Carries one 5-port valve in a manifold whose blocks stand at 10.5 mm pitch. In mm, x from the left face, y back from the port face, z from the rail's underside:
- Rail 35 x 7.5, 1.5 thick, centre y 37; fitted and removed by hand.
- Valve face z 33.8: ports 3, 2, 1, 4, 5 at x 5.25, y 20.7 to 48.7.
- Nut plates 6.6 x 3.5 x 2: x/y 1.75/24, 8.75/45.4.
- Plug seal 6.7 square: y 81.5, z 30.
- Tube cartridges, 10 diameter, 13.3 deep: z 10 (port 4), 23 (port 2); clip wire y 9.
- Joint gasket 1.5 high, lines y/z: 15–26/22–28, 30.7–38.7/15.5–28, 44.7–51.2/19–28, wiring 51.2–89/19–28.5.
- Pegs 3: 16.2/4.7, 91.5/4.2.
- Draw pin 5: 48.8/15, 390 N; wedge 2 x 7.4 behind it, from the rear.
- Board 5.8 x 0.8: z 22.8; on its right edge, x 8.15, a connector 22 x 3.2, centre y 65.5, z 23.2.
- 0.7 MPa, supply side tested at 1.05; passages 7 mm² or more; 100,000 yearly.

At 100,000 a year this is an injection moulding, in PBT with 30% glass. The tool opens along the stack, so the three galleries and the wiring duct are plain windows through the block. Slides form the valve face, the tube ports and the wedge's channel.

Outlets 2 and 4 run in cored tunnels, 5.4 x 2.9 mm at the mouth, and turn up to the valve inside the block. They never cross a joint, so only the galleries push the blocks apart. The tightest passage, at port 5, keeps about 7.8 mm².

The right face carries the pegs, the moulded-in pin and a gasket groove 1.2 mm deep, for 20% squeeze. The left face has the matching holes.

For the rail there is a fixed hook in front and a sprung arm behind, 1.2 mm thick. Its 0.9 mm barb bends it over 12 mm, about 1.1% strain at most. A second finger snaps in behind the board's connector.

The model, in build123d:

```python
"""Station block."""

from collections import namedtuple
from math import copysign, radians, tan
from build123d import *

DRAFT, EDGE_R, CORE_R, WALL = 0.5, 0.4, 0.6, 2.3
SLOPE, SNAP_PLAY = tan(radians(DRAFT)), 0.25
RAIL_W = 35
RAIL_H = 7.5
RAIL_T = 1.5
RAIL_Y = 37
RAIL_PLAY = 0.25
RAIL_FRONT, RAIL_BACK = RAIL_Y - RAIL_W / 2 - RAIL_PLAY, RAIL_Y + RAIL_W / 2 + RAIL_PLAY
FLANGE_Z = RAIL_H - RAIL_T
HOOK_Z = FLANGE_Z - RAIL_PLAY
TILT = tan(radians(10))
PITCH = 10.5
DEPTH = 95
BASE_Z = 1.3
NOSE_Y = 13.5
NOSE_Z = 3.5
FACE_Z = 33.8
STEP_Y = 72.5
STEP_Z = 30
OUTLET_Z = (10, 23)
PEGS, PEG_D, PEG_L, PEG_HOLE_D, PEG_SLOT_L = ((16.2, 4.7), (91.5, 4.2)), 3, 3, 3.15, 3.5
ARM_T, ARM_W, ARM_SLIT, ARM_BARB, ARM_Z = 1.2, 5, 1.5, 0.9, (2.5, 17.5)  # a station's rail catch
PAWL_POCKET, REAR_POCKETS = (59.2, 75.7, 3.3, 17.5), ((90.4, 93.2, 7.5, 19), (90.4, 93.2, 20.5, 28.5))
COMMON_POCKETS = (PAWL_POCKET, (77.4, 88.4, 3.3, 17.5), REAR_POCKETS[0])
STATION_POCKETS = ((1.6, 7, 29.6, 32.3), (14, 16.6, 29.8, 32.3), (11.4, 29.2, 15.3, 17.7), (53, 70.7, 30, 32.3),
                   REAR_POCKETS[1], *COMMON_POCKETS)
VALVE_Y, VALVE_SCREW_DY, VALVE_HOLE_D = 34.7, 21.4, 2.2
VALVE_SCREW_DX = 7
VALVE_SCREWS = [(PITCH / 2 + s * VALVE_SCREW_DX / 2, VALVE_Y + s * VALVE_SCREW_DY / 2) for s in (-1, 1)]
PORT_PITCH, PORT_D, PORT_SEAT_D = 7, 3.6, 5.6
PORT_Y = {number: VALVE_Y + k * PORT_PITCH for k, number in enumerate((3, 2, 1, 4, 5), -2)}
TUNNEL_Z, TUNNEL_W, TUNNEL_H = {4: 12, 2: 21}, 5.4, 2.9
NUT_L = 6.6
NUT_W = 3.5
NUT_H = 2
NUT_Z = 29.8
NUT_PLAY = 0.1
NUT_RIB = 0.14
NUT = [(x, s * y) for s in (-1, 1) for x, y in ((-NUT_W / 2, NUT_L / 2), (0.3, NUT_L / 2), (NUT_W / 2, 0.8))[::-s]]
NUT_PLACES = [Pos(x, y, NUT_Z) * Rot(0, 0, turn) for (x, y), turn in zip(VALVE_SCREWS, (0, 180))]
SOCKET_Y = 81.5
SOCKET_WINDOW = 4.6
SOCKET_SEAT = 6.5
LAND = 1.5
GROOVE_W = 1.1
GROOVE_H = 1.2
Y1, Y2, Y3, Y4, Y5, Y6, Y7 = 15, 26, VALVE_Y - 4, VALVE_Y + 4, VALVE_Y + 10, 51.2, 89
Z1, Z2, Z3, Z4, DUCT_Z = 19, 15.5, 22, 28, (19, 28.5)
Fitting = namedtuple("Fitting", "tube od proud sleeve guide fit bore ring cord length floor")
OUTLET = Fitting(tube=6, od=10, proud=1, sleeve=7.8, guide=9.2, fit=0.02, bore=4.6, ring=6.5, cord=1, length=13.3, floor=13.5)
PLAY = 0.2
RING_DEPTH = 0.75
CLIP_D = 1
CLIP_Y = 9
CLIP_SLOT = 1.1
CLIP_DEPTH = 1.2
KINK_ROOM = 0.6
CLIP_ROOM = 5.9
PRISE = 3.6
SHOULDER_Y = 10.5
DRAW_Y, DRAW_Z, PIN_D, NECK_D, NECK_X, HEAD_X, HEAD_T, ANCHOR_D, ANCHOR_T = 48.8, 15, 5, 2.6, 2, 4.6, 1.3, 7.5, 1
LATCH_T = 2
LATCH_H = 7.4
WEDGE_T = 1.6
TAPER = 0.1
FORK_L = 2.8
TAKE_UP = 1.3
LATCH_PLAY = 0.15
PAWL_Y, PAWL_Z, PAWL_T, PAWL_W, PAWL_H, DETENT = 72.6, 9.4, 1.1, 5, 1.35, 0.55
BOARD_T = 0.8
BOARD_W = 5.8
BOARD_Z = 22.8
BOARD_Y = (Y6 + LAND, Y7 - LAND)
BOARD_GRIP = 0.8
BUS_Y = 65.5
BUS_H = 3.2
BOARD_EDGE, BUS_Z, BOARD_PLAY = (PITCH - BOARD_W) / 2, BOARD_Z + BOARD_T / 2, 0.05
FINGER_W, FINGER_T, FINGER_BARB, FINGER_ROOT, FINGER_Z = 10, 0.8, 0.65, 1, BUS_Z + BUS_H / 2 + 0.2


def rect(u0, u1, v0, v1):
    return [(u0, v0), (u1, v0), (u1, v1), (u0, v1)]


def around(u, v, width, height):
    return rect(u - width / 2, u + width / 2, v - height / 2, v + height / 2)


VALVE_PORTS = [(PITCH / 2, y) for y in PORT_Y.values()]
GALLERY_3, GALLERY_1, GALLERY_5 = rect(Y1, Y2, Z3, Z4), rect(Y3, Y4, Z2, Z4), rect(Y5, Y6, Z1, Z4)
JOINT_LOOPS = [GALLERY_3, GALLERY_1, GALLERY_5, rect(Y6, Y7, *DUCT_Z)]
DUCT = rect(BOARD_Y[0] + BOARD_GRIP, BOARD_Y[1] - BOARD_GRIP, DUCT_Z[0] + LAND, DUCT_Z[1] - LAND)
side, level, REAR = Plane.YZ.offset, Plane.XY.offset, Plane.XZ.offset(-DEPTH)


def outline(points, inset=0, radius=CORE_R):
    with BuildSketch() as sketch:
        Polygon(*points, align=None)
        if inset:
            offset(amount=-inset, kind=Kind.INTERSECTION)
        if radius:
            fillet(sketch.vertices(), radius)
    return sketch.sketch


def drafted(points, plane, depth, inset=0, radius=CORE_R):
    """A prism with rounded corners that narrows with the draft as it leaves the plane."""
    with BuildPart() as form:
        extrude(outline(points, inset, 0), depth)
        draft(form.faces().filter_by(Plane.XY, reverse=True), Plane.XY, copysign(DRAFT, depth))
        if radius:
            fillet(form.edges().group_by(Axis.Z)[1], radius)
    return plane * form.part


def turned(profile):
    with BuildPart() as form:
        with BuildSketch(Plane.XZ):
            Polygon(*profile, align=None)
        revolve(axis=Axis.Z)
    return form.part


def pins(places, d, plane, depth):
    """Round drafted pins, d across at the plane."""
    pin = turned([(0, 0), (d / 2, 0), (d / 2 - abs(depth) * SLOPE, depth), (0, depth)])
    return [plane * Pos(*place) * pin for place in places]


def bead(loops, width, plane, height):
    """A seal, or its groove, along closed centre lines."""
    with BuildPart() as form:
        with BuildSketch(plane):
            add([outline(loop, -width / 2, EDGE_R) for loop in loops])
            add([outline(loop, width / 2) for loop in loops], mode=Mode.SUBTRACT)
        extrude(amount=height)
    return form.part


def ties(width, plane, height):
    """Low webs, or their grooves, that make one gasket of the galleries' loops."""
    return [drafted(around((a + b) / 2, (Z3 + Z4) / 2, b - a, width), plane, height, radius=0) for a, b in ((Y2, Y3), (Y4, Y5))]


def cut(forms):
    add(list(forms), mode=Mode.SUBTRACT)


def port(x, z):
    return Pos(x, 0, z) * Rot(-90, 0, 0)


def cartridge_bore(f):
    r, seal = (f.od + PLAY) / 2, f.ring / 2 + RING_DEPTH * f.cord
    return turned([(0, 0), (r + SHOULDER_Y * SLOPE, 0), (r, SHOULDER_Y), (seal + 0.3, SHOULDER_Y),
                   (seal, SHOULDER_Y + 0.6), (seal, f.floor), (0, f.floor)])


def clip_leg(f):
    """From the cartridge's axis to the leg's; the legs pinch the groove."""
    return f.od / 2 - CLIP_DEPTH + CLIP_D / 2 - 0.02


def nut_pocket():
    """A rib at each end grips the nut; the neighbour's face shuts it in."""
    rib_r = 0.4
    with BuildPart() as form:
        extrude(level(NUT_H) * outline(NUT, -NUT_PLAY, 0), -NUT_H - NUT_PLAY)
        with Locations((0, 0, NUT_H / 2)), GridLocations(0, NUT_L + 2 * (NUT_PLAY + rib_r - NUT_RIB), 1, 2):
            Cylinder(rib_r, NUT_L, rotation=(0, 90, 0), mode=Mode.SUBTRACT)
    return form.part


def peg_holes(depth):
    """The round hole, near the bus, locates; the front one is a slot."""
    return [drafted(around(*PEGS[0], PEG_SLOT_L, PEG_HOLE_D), side(0), depth, radius=1.4), *pins(PEGS[1:], PEG_HOLE_D, side(0), depth)]


def from_rear(points, y):
    """A core that enters at the rear face and has this outline where it ends, at y."""
    return drafted(points, REAR, DEPTH - y, (y - DEPTH) * SLOPE, 0.3)


def rail_hook(reach):
    """The lip under the front flange, relieved for the tilt."""
    return [(RAIL_FRONT, HOOK_Z), (RAIL_FRONT + reach, HOOK_Z - reach * TILT), (RAIL_FRONT + reach - (HOOK_Z - BASE_Z) * TILT, BASE_Z)]


def board_grooves(x, depth):
    return drafted(rect(*BOARD_Y, BOARD_Z, BOARD_Z + BOARD_T), side(x), depth, -BOARD_PLAY - abs(depth) * SLOPE, 0.15)


def board_catch():
    """A finger under the duct's roof that clicks in behind the board's stacking socket."""
    low, root, hook, fall = FINGER_Z, FINGER_ROOT, PITCH - BOARD_EDGE, PITCH * SLOPE
    with BuildPart() as finger:
        with BuildSketch(Plane.XZ.offset(-BUS_Y)):
            Polygon((0, low + fall), (hook - 1.8, low), (hook - 0.3, low - FINGER_BARB), (hook, low - FINGER_BARB),
                    (hook, low + FINGER_T), (root, low + FINGER_T + fall), (root, DUCT_Z[1]), (0, DUCT_Z[1]), align=None)
        extrude(amount=FINGER_W / 2, both=True)
    return finger.part


def latch_way():
    """The latch's channel, whose left wall has the wedge's taper, and a wider way in for its stop and rib."""
    x, top, end, step = (WALL - 0.05, HEAD_X + 0.2), DRAW_Z + LATCH_H / 2 + LATCH_PLAY, DRAW_Y - FORK_L - TAKE_UP, PAWL_POCKET[1] - 0.3
    with BuildPart() as way:
        add(from_rear(rect(*x, 2 * DRAW_Z - top, top), end))
        split(bisect_by=Plane((HEAD_X - WEDGE_T, DRAW_Y, 0), z_dir=(1, TAPER, 0)))
    return [way.part, from_rear(rect(x[0] - LATCH_PLAY, x[1] + LATCH_T, PAWL_Z, top + (step - end) * SLOPE + 0.02), step)]


def latch_pawl(plane, depth):
    """A finger that holds the latch open with 3 N and stops it there; it rests unbent."""
    root, top, tip = PAWL_POCKET[0] - 0.5, PAWL_Z + PAWL_H, PAWL_Y + 2
    return drafted([(root, PAWL_Z), (root, PAWL_Z - PAWL_T), (tip, PAWL_Z - PAWL_T), (tip, PAWL_Z), (PAWL_Y + DETENT + 0.3, top),
                    (PAWL_Y + DETENT, top), (PAWL_Y, top - DETENT), (PAWL_Y, PAWL_Z)], plane, depth, radius=0.15)


def station_underside():
    """A fixed hook for the rail's front flange and a sprung arm for the rear one; 8 N under the block's rear end unclip it."""
    seat, (tip, root), back, crest = RAIL_H + PITCH * SLOPE, ARM_Z, RAIL_BACK + ARM_T, FLANGE_Z + 0.15 - ARM_BARB
    return drafted([(0, -1), (DEPTH + 1, -1), (DEPTH + 1, BASE_Z), (back + ARM_SLIT, BASE_Z), (back + ARM_SLIT, root), (back, root),
                    (back, tip), (back - ARM_T / 2, tip), (RAIL_BACK - ARM_BARB, crest - 0.3), (RAIL_BACK - ARM_BARB, crest),
                    (RAIL_BACK, crest + ARM_BARB), (RAIL_BACK, root), (RAIL_BACK - ARM_SLIT, root), (RAIL_BACK - ARM_SLIT, seat),
                    (RAIL_FRONT, seat), *rail_hook(1.6), (NOSE_Y, BASE_Z), (-NOSE_Y, 2 * NOSE_Z - BASE_Z)],
                   side(PITCH), -PITCH, radius=0.2)


def station_front_cores():
    """Ports 2 and 4 reach the valve face inside the block, so that only the galleries push the joints apart."""
    cores, floor = [], Plane.XZ.offset(-OUTLET.length)
    for z, (number, way_z) in zip(OUTLET_Z, TUNNEL_Z.items()):
        reach = PORT_Y[number] + PORT_D / 2 - OUTLET.length
        cores += [port(PITCH / 2, z) * cartridge_bore(OUTLET), *pins([(PITCH / 2, z)], OUTLET.bore, floor, -2),
                  drafted(around(PITCH / 2, z, PITCH + 2, 4.6), Plane.XZ, -SHOULDER_Y),
                  drafted(around(PITCH / 2, way_z, TUNNEL_W, TUNNEL_H), floor, -reach, radius=1.1)]
    return cores


def station_top_cores():
    face = level(FACE_Z)
    return [*[pins([mouth], PORT_D, face, TUNNEL_Z.get(number, Z4 - LAND - 1) - FACE_Z)[0] for number, mouth in zip(PORT_Y, VALVE_PORTS)],
            *pins(VALVE_PORTS, PORT_SEAT_D, face, -GROOVE_H),
            drafted(around(PITCH / 2, VALVE_Y, GROOVE_W, 4 * PORT_PITCH), face, -GROOVE_H, radius=0),
            *pins(VALVE_SCREWS, VALVE_HOLE_D, face, NUT_Z - 0.5 - FACE_Z),
            drafted(around(PITCH / 2, CLIP_Y, PITCH + 2, CLIP_SLOT + 0.4), face, -3),
            drafted(around(PITCH / 2, CLIP_Y + PRISE / 2, 4, PRISE), face, -3),  # a blade gets under the clip here
            drafted(around(PITCH / 2, SOCKET_Y, SOCKET_SEAT, SOCKET_SEAT), level(STEP_Z), -GROOVE_H),
            drafted(around(PITCH / 2, SOCKET_Y, SOCKET_WINDOW, SOCKET_WINDOW), level(STEP_Z), -2 * LAND - 0.5)]


def clip_groove(x, way):
    groove = rect(CLIP_Y - CLIP_SLOT / 2, CLIP_Y + CLIP_SLOT / 2, OUTLET_Z[0] - CLIP_ROOM, FACE_Z + 1)
    return drafted(groove, side(x), way * (PITCH / 2 - clip_leg(OUTLET) + CLIP_SLOT / 2 + KINK_ROOM), radius=0.3)


def station_left_cores():
    beside_arm = rect(RAIL_BACK - ARM_SLIT, RAIL_BACK + ARM_T + ARM_SLIT, BASE_Z, ARM_Z[1])
    return [*peg_holes(PITCH - WALL), clip_groove(0, 1), drafted(DUCT, side(0), PITCH), NUT_PLACES[0] * nut_pocket(),
            board_grooves(0, PITCH - BOARD_EDGE + SNAP_PLAY), drafted(beside_arm, side(0), PITCH - ARM_W, -0.1, 0.3), pin_hole()]


def pin_hole():
    return pins([(DRAW_Y, DRAW_Z)], PIN_D + 0.4, side(0), HEAD_X + HEAD_T + 0.3)[0]


def draw_pin_at(x):
    return side(x) * Pos(DRAW_Y, DRAW_Z) * make_draw_pin()


def male_face(x):
    """Gasket groove, locating pegs and the bed of the moulded-in draw pin."""
    cut([bead(JOINT_LOOPS, GROOVE_W, side(x), -GROOVE_H), *ties(GROOVE_W, side(x), -GROOVE_H), draw_pin_at(x)])
    peg = turned([(0, 0), (PEG_D / 2, 0), (PEG_D / 2 - 0.03, PEG_L - 0.6), (PEG_D / 2 - 0.4, PEG_L), (0, PEG_L)])
    add([side(x) * Pos(*place) * peg for place in PEGS])


def make_draw_pin():
    """Carries 240 N with 7 bar in gallery 1, and 400 N with 7 bar in all three, so that the rail carries none."""
    r, neck, anchor, tip = PIN_D / 2, NECK_D / 2, ANCHOR_D / 2, HEAD_X + HEAD_T
    return turned([(0, -WALL - ANCHOR_T), (anchor, -WALL - ANCHOR_T), (anchor, -WALL), (r, -WALL), (r, NECK_X), (neck, NECK_X),
                   (neck, HEAD_X), (r, HEAD_X), (r, tip - EDGE_R), (r - EDGE_R, tip), (0, tip)])


with BuildPart() as block:
    with BuildSketch(side(0)):
        Polygon((0, 0), (DEPTH, 0), (DEPTH, STEP_Z), (STEP_Y + 0.1, STEP_Z), (STEP_Y, FACE_Z), (0, FACE_Z), align=None)
    extrude(amount=PITCH)
    cut([station_underside()])
    cut(drafted(loop, side(PITCH), -PITCH, LAND) for loop in (GALLERY_3, GALLERY_1, GALLERY_5))
    cut(drafted(rect(*pocket), side(PITCH), WALL - PITCH) for pocket in STATION_POCKETS)
    cut([drafted(rect(*PAWL_POCKET[:2], PAWL_Z - 3, PAWL_Z + 3), side(PITCH), -PITCH)])
    cut([clip_groove(PITCH, -1), NUT_PLACES[1] * nut_pocket(), *station_left_cores()])
    cut(station_front_cores() + station_top_cores() + latch_way())
    add([board_catch(), latch_pawl(side(0), PAWL_W)])
    male_face(PITCH)

result = block.part
```
